Please design the part under a refrigerator door that ends its swing at 110°. It also locks the door's plastic bearing against turning. Datum: the hinge pin's axis and the door's underside, door shut, seen from the front.

- Hinge arm, fixed to the cabinet: 4 mm thick, top face 9 mm below the door. Its right edge is 15.4 mm right of the pin, and its front edge 13 mm in front. The stop must meet the right edge when the door has turned 110°.
- Bearing: a hexagon 19 mm across flats round the pin, just below the door, with one corner pointing straight right. It brings up to 2.5 N·m.
- Fixing: M5 screws from below, 25 and 80 mm left of the pin, into steel in the door.
- The door's front face is 24 mm in front of the pin; stay behind it.

A push on the open door gives 26.4 N·m about the pin. 12,000 a year.

The stop works close to the pin, so its force is large. A tab whose inner corner is 10 mm right and 20 mm in front of the pin meets the arm's edge at 110°, with a lever of 16.2 mm: 26.4 N·m / 16.2 mm = 1.6 kN.

The piece is stamped from 3 mm C45, with the tab folded down at an inner radius of 5.7 mm, then hardened to 45 HRC and blackened. The arm meets the tab about 9.5 mm below the plate's mid-plane. Over the tab's 26 mm root that gives 1,600 × 9.5 / 39 = 390 MPa, and twice that if only half of the root works. Structural steel would bend; hardened C45 does not.

The tab narrows to 10 mm below the root. With the door shut it hangs 7 mm in front of the arm and 1 mm behind the door's face.

A 19.3 mm hexagonal hole keys the bearing. Two 5.2 mm holes, 55 mm apart, carry the moment into the door.

CAD program (OpenSCAD, mm):

```openscad
// Stop plate. Round the pin, with its top at z = 0. The tab's wide root bears a hand's push on the open door

$fn = 96;

STOP_T = 3;
STOP_R = 5.7;
STOP_ROOT = 26;
STOP_TAB = [10, -20];  // from the pin
STOP_SCREWS = [-80, -25];  // from the pin
CAM_HEX = 19;

eps = 0.01;
x = STOP_TAB[0];
y = STOP_TAB[1];

function arc(centre, r, from, to, steps = 24) =
    [for (i = [0:steps]) let (a = from + (to - from) * i / steps)
        centre + r * [cos(a), sin(a)]];

module corner(u, v, r) {
    translate([u, v]) circle(r);
}

module plate() {
    left = STOP_SCREWS[0] - 8;
    translate([0, 0, -STOP_T])
        linear_extrude(STOP_T)
            hull() {
                corner(left + 3, -14 + 3, 3);
                corner(15 - 2, -14 + 2, 2);
                corner(15 - 7, 15 - 7, 7);
                corner(left + 3, 15 - 3, 3);
            }
}

// Section of the folded sheet, in y and z
module strip() {
    bend = [y + STOP_R, -STOP_T - STOP_R];
    polygon(concat(
        [[-13, 0]],
        arc(bend, STOP_R + STOP_T, 90, 180),
        [[y - STOP_T, -30], [y, -30]],
        arc(bend, STOP_R, 180, 90),
        [[-13, -STOP_T]]
    ));
}

module tab() {
    difference() {
        translate([x - STOP_ROOT, 0, 0])
            rotate([90, 0, 90])
                linear_extrude(STOP_ROOT)
                    strip();

        // The root slopes from z = -11 at its edge to z = -17 at the narrow tab
        translate([0, y + eps, 0])
            rotate([90, 0, 0])
                linear_extrude(STOP_T + 2 * eps)
                    offset(r = 3) offset(delta = -3)
                        polygon([
                            [2 * (x - STOP_ROOT), -5],
                            [0, -17],
                            [0, -40],
                            [2 * (x - STOP_ROOT), -40]
                        ]);
    }
}

difference() {
    union() {
        plate();
        tab();
    }
    translate([0, 0, -STOP_T - eps])
        linear_extrude(STOP_T + 2 * eps) {
            circle((CAM_HEX + 0.3) / sqrt(3), $fn = 6);
            for (u = STOP_SCREWS)
                translate([u, 0]) circle(d = 5.2);
        }
}
```
